Two battery packs, each 205 × 92 × 65 mm and 55 N together, lie side by side on this seat on top of a spraying drone, and two straps 22 mm wide and 1.2 mm thick hold them, on lines 42 mm either side of the centre. The seat lies on a deck over a service hatch 188 mm across flats and is screwed into six M3 nuts at radius 101 mm, at 0° and every 60°; a lid that fills the hatch is bonded under it, and the pack contacts begin 130 mm from the centre. It is opened for service, gets wet with spray, and is needed 300 times a year.

The packs need a flat face, so neither screws nor straps may stand proud. I take a disc of 3 mm phenolic laminate, 214 mm across: it covers the hatch and its ring of screws, and stays 23 mm short of the contacts.

The six holes are countersunk for flush M3 heads. Each strap passes down through a slot 8 × 26 mm, 74 mm from the middle line, runs under the seat and comes up through the opposite slot. The packs must therefore stand on their 205 × 65 mm sides, with their length across the straps: together they are then 130 mm wide and leave 5 mm to each slot. On their broad sides they would be 184 mm wide, reach 14 mm beyond the slots and rock on the webbing. A groove 26 mm wide and 1.2 mm deep in the underside takes the webbing, so the seat still lies flat on the lid; 1.8 mm of laminate remains above it. The slots lie within the hatch, so the bonded lid closes them off from the electronics.

The groove is cut first, from below. The sheet is then turned over to be drilled, countersunk and routed to its outline.

The part in OpenSCAD (millimetres):

```openscad
// Battery seat.

$fn = 96;
eps = 0.01;

clear_3 = 3.4;     // M3 clearance hole
sunk_head = 2.24;  // ISO 10642 head, in diameters
plate_t = 3;
seat_d = 214;
seat_screw_r = 101;
pack_strap_y = 42;
pack_strap_w = 22;
pack_slot_x = 74;
webbing_t = 1.2;

module rounded_rectangle(size, r) {
    offset(r = r)
        square([size[0] - 2 * r, size[1] - 2 * r], center = true);
}

module strap_slots() {
    for (x = [-pack_slot_x, pack_slot_x], y = [-pack_strap_y, pack_strap_y])
        translate([x, y, -eps])
            linear_extrude(plate_t + 2 * eps)
                rounded_rectangle([8, pack_strap_w + 4], 2.2);
}

// the straps pass under the seat
module strap_channels() {
    for (y = [-pack_strap_y, pack_strap_y])
        translate([0, y, -eps])
            linear_extrude(webbing_t + eps)
                square([2 * pack_slot_x, pack_strap_w + 4], center = true);
}

// 90 degree countersink, flush with the top of the plate
module countersunk_hole(r, head_r) {
    rotate_extrude()
        polygon([
            [0, -eps],
            [r, -eps],
            [r, plate_t - (head_r - r)],
            [head_r + eps, plate_t + eps],
            [0, plate_t + eps]
        ]);
}

difference() {
    cylinder(h = plate_t, d = seat_d, $fn = 360);
    strap_slots();
    strap_channels();
    for (i = [0:5])
        rotate([0, 0, 60 * i])
            translate([seat_screw_r, 0, 0])
                countersunk_hole(clear_3 / 2, 3 * sunk_head / 2);
}
```
